This slide carries the second jaw of a three-jaw scroll chuck. Heights are from the table face; lengths run outward from the jaw's nose.

- Slot in the chuck body: 20 mm wide from z 18 to 27, then 14 mm wide up to z 38.
- Scroll below: spiral rib of 9 mm pitch, 4.1 mm wide, floor at z 17.9, top at 21.5, between radii 61.5 and 88.5. With the jaw's nose 22 mm from the axis, the rib's middles cross this slot at radii 62.25, 71.25 and 80.25.
- Jaw on top: 84 mm long, 18 wide, just clear of the body, held by M5 countersunk screws 48 and 68 mm from its nose. It must also fit turned end for end.

The nose travels from 10 to 65 mm off the axis, pressing with about 1 kN. We need 400 a year.

The slide is milled from C45 bar as a T. Its head is 19.9 mm wide and its neck 13.9, each 0.1 mm under the slot. The top stands at z 38.1, so the jaw rides 0.1 mm clear of the body.

The teeth must fall midway between the ribs, at radius 66.75 when the nose is at 22. That places them at 17.75 mm from the nose and every 9 mm after: eight teeth, the last ending 1 mm inside the 84 mm length. This phase suits this slot alone.

Each tooth is 4.3 mm thick in a 4.9 mm gap, 12 mm wide, and curved to 75 mm, the spiral's mean radius. Three teeth work when the jaws are closed in and one when fully open; 1,000 N / (4.3 × 12) = 19 N/mm² in shear, so one is enough.

Four M5 threads, at 16, 36, 48 and 68 mm, take the jaw either way round.

The model, in CadQuery:

```python
"""Slider two."""

from math import sqrt
import cadquery as cq

PITCH = {3: 0.5, 4: 0.7, 5: 0.8, 6: 1.0, 8: 1.25, 12: 1.75}
PAD_Z = 38
JAW_ANGLES = (270, 30, 150)
TEE_Z, TEE_TOP, TEE_W, NECK_W = 18, 27, 20, 14
RIB_TOP = 21.5
SCROLL_PITCH = 9
RIB_START = 61.5
TOOTH_W = 4.3
TOOTH_L = 12
JAW_R = 22
JAW_L = 84
JAW_HOLES, SLIDER_FROM = (48, 68), 6


def rib_radius(angle):
    """How far out the middle of the scroll's rib lies after that many degrees."""
    return RIB_START + SCROLL_PITCH * angle / 360


SLIDER_TOP = PAD_Z + 0.1
SLIDER_HOLES = (*JAW_HOLES, *[JAW_L - x for x in JAW_HOLES])


def slider(number):
    """x runs outward from the jaw's nose. Each slider's teeth stand a third of a pitch on from the last one's."""
    first = (rib_radius(JAW_ANGLES[number - 1]) + SCROLL_PITCH / 2 - JAW_R - SLIDER_FROM - 3) % SCROLL_PITCH + SLIDER_FROM + 3
    teeth, curve, root = [first + SCROLL_PITCH * k for k in range(8)], 75, RIB_TOP + 0.1
    length = JAW_L - SLIDER_FROM
    base = cq.Workplane("XY", origin=(SLIDER_FROM, 0, root))
    tee = base.box(length, TEE_W - 0.1, TEE_TOP - 0.1 - root, centered=(False, True, False))
    neck = base.box(length, NECK_W - 0.1, SLIDER_TOP - root, centered=(False, True, False))
    piece = tee.union(neck)

    sag = curve - sqrt(curve ** 2 - (TOOTH_L / 2) ** 2)
    profile = cq.Workplane("XY", origin=(0, 0, TEE_Z + 0.1))
    for x in teeth:
        inner, outer = x - TOOTH_W / 2, x + TOOTH_W / 2
        profile = (
            profile.moveTo(inner - sag, -TOOTH_L / 2)
            .threePointArc((inner, 0), (inner - sag, TOOTH_L / 2))
            .lineTo(outer - sag, TOOTH_L / 2)
            .threePointArc((outer, 0), (outer - sag, -TOOTH_L / 2))
            .close()
        )
    piece = piece.union(profile.extrude(root - TEE_Z - 0.1))

    d, depth = 5, 10
    for bore, deep in ((d, depth), (round(d - PITCH[d] + 0.01, 1), depth + 2 * PITCH[d])):
        holes = (
            cq.Workplane("XY", origin=(0, 0, SLIDER_TOP))
            .pushPoints([(x, 0) for x in SLIDER_HOLES])
            .circle(bore / 2)
            .extrude(-deep)
        )
        piece = piece.cut(holes)
    return piece


result = slider(2)
```
